- Drives the output gear of a small servo, and is itself driven by a wheel fixed on it.
- Datum: the case's front face, z inward.
- Output gear: 41 teeth, module 0.5, 20°, shift -0.4, z = 12 to 19, centres 13 mm; ratio 3.73:1.
- Driving wheel: hardened steel, 3.2 mm wide, from z = 19.25, put on from the rear. Its hole can be broached to suit this part, with a smallest bore of 5.1 mm.
- Bronze bushes: Ø3 from z = 7.1 to 11.6, and Ø4 from z = 24.7 to 27.1. Their inner faces take end thrust.
- At stall: 1.6 N·m, 585 N tangentially at the output mesh; about 450 N on the front bush and 360 N on the rear.
- Greased, dry room. 600 a year.

The ratio calls for 11 teeth, whose root is only Ø4.65. A hole for a separate axle would leave almost no rim, so teeth and journals are one solid piece of 16MnCr5: turned, hobbed, case-hardened and ground. The worst section is the front journal at its shoulder: 450 N × 2.25 mm on Ø2.97 gives about 390 MPa. In a sharp corner the stress would about treble, and hardening could crack it. So both journals have a radius of 0.1 mm at the shoulder, turned before hardening, which the 0.15 mm chamfers in the bushes' bores clear. The peak is then about 2.2 × 390 = 860 MPa, which the hardened case bears.

The shift of +0.4 matches the gear's and strengthens the tooth roots. From z = 19.25 the same teeth are ground down from Ø6.8 to Ø6. These stub teeth enter the wheel's broached hole, so the torque passes by form: 580 N over 11 × 0.45 × 3.2 mm is only 37 MPa. The step they leave stops the wheel, and retaining compound keeps it from sliding back.

Behind them a Ø4.6 waist and the Ø3.97 journal let the wheel pass. The shoulders stand 0.05 mm off each bush, for 0.1 mm of end play.

CAD program (CadQuery, mm):

```python
"""Third pinion."""

import math
import cadquery as cq


class Teeth:
    """Involute teeth with a pressure angle of 20 degrees; topped is taken off the tip diameter, thinned off the tooth beyond the usual backlash; turn is the first tooth's angle from +x."""

    def __init__(self, module, count, shift, topped=0, thinned=0, turn=0):
        self.module = module
        self.count = count
        self.shift = shift
        self.topped = topped
        self.thinned = thinned
        self.turn = turn

    @property
    def pitch_d(self):
        return self.module * self.count

    @property
    def tip_d(self):
        return self.module * (self.count + 2 + 2 * self.shift) - self.topped

    @property
    def root_d(self):
        return self.module * (self.count - 2.5 + 2 * self.shift)


class Arbor:
    """A pinion cut on its own shaft. Its teeth run from start to end; one end of them is ground down to stub_d, as a seat for the wheel."""

    def __init__(self, teeth, start, end, wheel_z, wheel_width, stub_d, waist_d):
        self.teeth = teeth
        self.start = start
        self.end = end
        self.wheel_z = wheel_z
        self.wheel_width = wheel_width
        self.stub_d = stub_d
        self.waist_d = waist_d

    @property
    def stub(self):
        """The stub teeth run from the step that stops the wheel to the nearer end of the teeth."""
        wheel_end = self.wheel_z + self.wheel_width
        return (self.start, wheel_end) if self.wheel_z - self.start < self.end - wheel_end else (self.wheel_z, self.end)


class Bush:
    """A bronze bush with a rim; its length includes the rim."""

    def __init__(self, bore, d, rim_d, length):
        self.bore = bore
        self.d = d
        self.rim_d = rim_d
        self.length = length


def polar(radius, degrees):
    return radius * math.cos(math.radians(degrees)), radius * math.sin(math.radians(degrees))


PRESSURE_ANGLE = 20
BACKLASH = 0.015
SHIFT = 0.4
PINION_3_TEETH = Teeth(0.5, 11, SHIFT, 0.1)
WHEEL_3_WIDTH = 3.2
OUTPUT_GEAR_WIDTH = 7
FLOOR_Z = 11.3
LEDGE_Z = 25
OUTPUT_GEAR_Z = 12
LAYER_GAP = 0.25
FRONT_BUSH = Bush(3, 4.5, 5.6, 4.5)
REAR_BUSH = Bush(4, 5.5, 6.4, 2.4)
BUSH_RIM = 0.3
JOURNAL_PLAY = 0.03
END_PLAY = 0.05
JOURNAL_LEAD = 0.2
JOURNAL_ROOT_R = 0.1  # clears the 0.15 chamfer in the bush's bore
GEAR_3_Z = FLOOR_Z + BUSH_RIM + END_PLAY
THRUST_Z = LEDGE_Z - BUSH_RIM - END_PLAY
WHEEL_3_Z = OUTPUT_GEAR_Z + OUTPUT_GEAR_WIDTH + LAYER_GAP
ARBOR_3 = Arbor(PINION_3_TEETH, GEAR_3_Z, WHEEL_3_Z + WHEEL_3_WIDTH, WHEEL_3_Z, WHEEL_3_WIDTH, 6, 4.6)


def level(z):
    """A work plane at depth z, with x and y as in the piece."""
    return cq.Workplane("XY", origin=(0, 0, z))


def half_tooth(teeth, d, thinner):
    """Half the angle that a tooth fills on the diameter d."""
    pressure = math.radians(PRESSURE_ANGLE)
    roll = math.acos(min(1, teeth.pitch_d * math.cos(pressure) / d))
    thick = teeth.module * (math.pi / 2 + 2 * teeth.shift * math.tan(pressure)) - thinner
    return math.degrees(thick / teeth.pitch_d + math.tan(pressure) - pressure - math.tan(roll) + roll)


def toothed(teeth, z):
    """The outline of a gear, at depth z."""
    tip_d, root_d, pitch = teeth.tip_d, teeth.root_d, 360 / teeth.count
    flank = [(d / 2, half_tooth(teeth, d, BACKLASH + teeth.thinned)) for d in (root_d + (tip_d - root_d) * k / 4 for k in range(5))]
    (root_r, root_half), (tip_r, tip_half) = flank[0], flank[-1]
    outline = level(z)
    for middle in (teeth.turn + k * pitch for k in range(teeth.count)):
        outline = (
            outline.spline([polar(r, middle - half) for r, half in flank])
            .threePointArc(polar(tip_r, middle), polar(tip_r, middle + tip_half))
            .spline([polar(r, middle + half) for r, half in reversed(flank)])
            .threePointArc(polar(root_r, middle + pitch / 2), polar(root_r, middle + pitch - root_half))
        )
    return outline.close()


def journal(bush, shoulder_z, way):
    """A journal from its shoulder to its tip; way is 1 if it points toward +z, and -1 if toward -z."""
    return (
        level(shoulder_z)
        .circle((bush.bore - JOURNAL_PLAY) / 2)
        .extrude(way * bush.length)
        .faces(">Z" if way > 0 else "<Z")
        .edges()
        .chamfer(JOURNAL_LEAD)
    )


arbor = ARBOR_3
front = FRONT_BUSH
rear = REAR_BUSH

stub_start, stub_end = arbor.stub
gear = toothed(arbor.teeth, arbor.start).extrude(arbor.end - arbor.start)
gear = gear.cut(level(stub_start).circle(arbor.teeth.tip_d).circle(arbor.stub_d / 2).extrude(stub_end - stub_start))
gear = gear.union(level(arbor.end).circle(arbor.waist_d / 2).extrude(THRUST_Z - arbor.end))

for bush, shoulder_z, way in ((front, arbor.start, -1), (rear, THRUST_Z, 1)):
    gear = gear.union(journal(bush, shoulder_z, way))
    # Round the corner between journal and shoulder
    r = (bush.bore - JOURNAL_PLAY) / 2
    gear = (
        gear.edges("%CIRCLE")
        .filter(lambda e: math.isclose(e.radius(), r, abs_tol=1e-4) and math.isclose(e.Center().z, shoulder_z, abs_tol=1e-4))
        .fillet(JOURNAL_ROOT_R)
    )

result = gear
```
